- Steadies the lower end of an upright guide rod on which a blank guide slides up and down.
- Datum: the rod's axis. The rod is 19.05 mm in diameter and ends level with this part's underside. It is screwed fast at its top, so here it needs only sideways support, and it must slip in from above.
- The part is held by a frame post of 304 tube, 57.15 mm wide. The post's flat face is 78.85 mm from the axis, and its middle is 3.4 mm to one side.
- A guard pane stands 32 mm from the axis on the outer side.
- The sliding block comes down to 53 mm above the rod's lower end.
- Sideways load: 200 N in any direction.
- 40 a year, in a dry hall.

A flat bracket does this job. I cut it by laser from 9.53 mm 304 plate and weld its end to the post, which is the same steel.

It is 52 mm wide, narrower than the post, and stops 4 mm short of the guard pane. It runs 28 mm past the rod's axis, so 18 mm of metal remains beyond the hole.

The hole is reamed to 19.08 mm. That leaves 0.03 mm on the rod: it drops in from above and has no shake that the guide would show. The thickness gives it a bearing half a diameter long, enough for an end that is only steadied.

A 200 N push across the lug bends it by 200 × 79 = 16 N m. Its modulus on edge is 9.53 × 52² / 6 = 4,300 mm³, so the stress is under 4 MPa.

The model, in OpenSCAD:

```openscad
// Left lower lug.

$fn = 96;

T10 = 9.53;
SLIP = 0.03;
POST_W = 57.15;
ROD_D = 19.05;  // nearest stock to 20 mm rod
GUIDE_Y = 136;
GUIDE_ROD_X = 32;
GUIDE_LUG_X = [4, 56];
eps = 0.01;

module block(xs, ys, zs) {
    translate([min(xs), min(ys), min(zs)])
        cube([abs(xs[1] - xs[0]), abs(ys[1] - ys[0]), abs(zs[1] - zs[0])]);
}

difference() {
    block([for (x = GUIDE_LUG_X) x - GUIDE_ROD_X], [POST_W - GUIDE_Y, 28], [0, T10]);
    translate([0, 0, -eps])
        cylinder(d = ROD_D + SLIP, h = T10 + 2 * eps);
}
```
